The first section of a robot's arm is a welded steel box whose belly is partly open for a cylinder. When the arm slews with its outer end bent down, up to 800 N m twists the box about its length, and its two sides tilt against each other. This part ties them together.

Datum: the shoulder pin's axis; distances along the arm, and below the line of the pins.
- Sides: 4 mm S355, inner faces 152 mm apart, reaching down to 138 mm below the line.
- Each side has an M4 hole right through, 367 mm along and 70 mm below the line, for a screw of its name plate.
- Free room along the arm: 320 to 480 mm.
- Hoses fill everything higher than 13 mm below the line.
- A 4 mm web, 96 to 100 mm below the line, comes from the elbow end and should end on this part.
- As stiff as the room allows. 10 a year.

Two sides that tilt against each other twist whatever joins them, so the best joint is a closed round section, as large as fits. Between the hoses and the belly edge there are 125 mm. A standard tube of 114.3 x 5 mm, set 413 mm along and 72 mm down, leaves about 2 mm under the hoses and 9 mm at the belly.

Stiffness decides, not strength. Even if the tube took all 800 N m, its shear stress would be 9 MPa. A 42.4 x 4 mm tube would also be strong enough, but is 29 times softer in twist.

It is S355 like the sides, sawn square to 152 mm and welded all round to both. It has no holes of its own. The welder needs a vent into it through one of the sides, or hot air blows out the last of the seam. The name plates' M4 holes serve: they lie 46 mm from the tube's axis, within its inner radius of 52 mm, and stay open until it is welded.

The model, in build123d:

```python
"""Torsion tube, drawn about its own middle, with z across the arm; the middle sits 413 mm along and 72 mm below the line of the pins.
The name plates' screw holes in the sides vent it for welding."""

from collections import namedtuple
from build123d import *

Section = namedtuple("Section", "name length width depth rise heel toe")
BOOM = Section("Boom", 960, 160, 138, 38.2, 22, 968)
DIPPER = Section("Dipper", 585, 150, 130, 18.4, 30, 445)
FOREARM = Section("Forearm", 708, 140, 125, -32, 30, 568)
WRIST = Section("Wrist", 403, 130, 110, -90, 30, 403)
PLATE_T = 4
TORSION_D = 114.3
TORSION_WALL = 5
BEAM_WALL = {BOOM: 4, DIPPER: 3.2, FOREARM: 2.6, WRIST: 2.6}  # walls of the smaller tubes that hold the arm's cylinders; not used for this one
link = BOOM
diameter = TORSION_D
wall = TORSION_WALL

with BuildPart() as beam:
    with BuildSketch():
        Circle(diameter / 2)
        Circle(diameter / 2 - (wall or BEAM_WALL[link]), mode=Mode.SUBTRACT)
    extrude(amount=link.width / 2 - PLATE_T, both=True)

result = beam.part
```
